Air leaves a robot's dust bin through an outlet 108 mm wide and 32 mm high with 2 mm corners, and must not leak past it on either side. Taking the outlet's centre as datum, one seal lies inside, between the bin's wall and a flat filter frame; the other lies outside, between the wall and a duct whose rim runs from 55 to 57.5 mm out sideways and from 17 to 19.5 mm up and down. The wall leans by 0.6 degrees, so both gaps vary from 1.9 to 2.3 mm. Suction is 0.06 bar. The bin slides past the outer seal each time it is lifted out. Two in each robot make 200,000 a year.

The gaps are uneven and the bin has to come out by hand, so the seal must be soft: foam, not solid rubber. A flat ring can be cut from sheet with a steel-rule die, which needs no mould. At 3 mm thick it is squeezed by about a quarter where the gap is widest and three eighths where it is narrowest, so it stays in contact all round.

The hole matches the outlet, 108 x 32 mm, and leaves no ledge in the air's way. The ring is 5 mm wide at the ends and 4 mm along the top and bottom. That covers the duct's rim with 1 mm to spare inside and at least 0.5 mm outside. The same ring lies flat on the filter frame, so one die serves both places.

The part in FreeCAD (millimetres):

```python
"""Screen gasket. One on each side of the bin's outlet: on the filter, and on the fan's duct.

Drawn lying flat, with y up the bin's wall and z through the foam; the outlet's centre is at x = 0, y = 50."""

import FreeCAD as App
import Part
from FreeCAD import Vector


def rect(x0, x1, y0, y1, r):
    up = Vector(0, 0, 1)
    return Part.Face(Part.Wire([
        Part.makeLine(Vector(x0 + r, y0, 0), Vector(x1 - r, y0, 0)),
        Part.makeCircle(r, Vector(x1 - r, y0 + r, 0), up, 270, 360),
        Part.makeLine(Vector(x1, y0 + r, 0), Vector(x1, y1 - r, 0)),
        Part.makeCircle(r, Vector(x1 - r, y1 - r, 0), up, 0, 90),
        Part.makeLine(Vector(x1 - r, y1, 0), Vector(x0 + r, y1, 0)),
        Part.makeCircle(r, Vector(x0 + r, y1 - r, 0), up, 90, 180),
        Part.makeLine(Vector(x0, y1 - r, 0), Vector(x0, y0 + r, 0)),
        Part.makeCircle(r, Vector(x0 + r, y0 + r, 0), up, 180, 270),
    ]))


def gasket(outer, inner, thick):
    """A flat soft ring, drawn in its free size; a foam seal is squeezed by a quarter to three eighths."""
    return outer.extrude(Vector(0, 0, thick)).cut(inner.extrude(Vector(0, 0, thick)))


SCREEN = (54, 34, 66)

w, z0, z1 = SCREEN

result = gasket(rect(-w - 5, w + 5, z0 - 4, z1 + 4, 4), rect(-w, w, z0, z1, 2), 3)
Part.show(result)
```
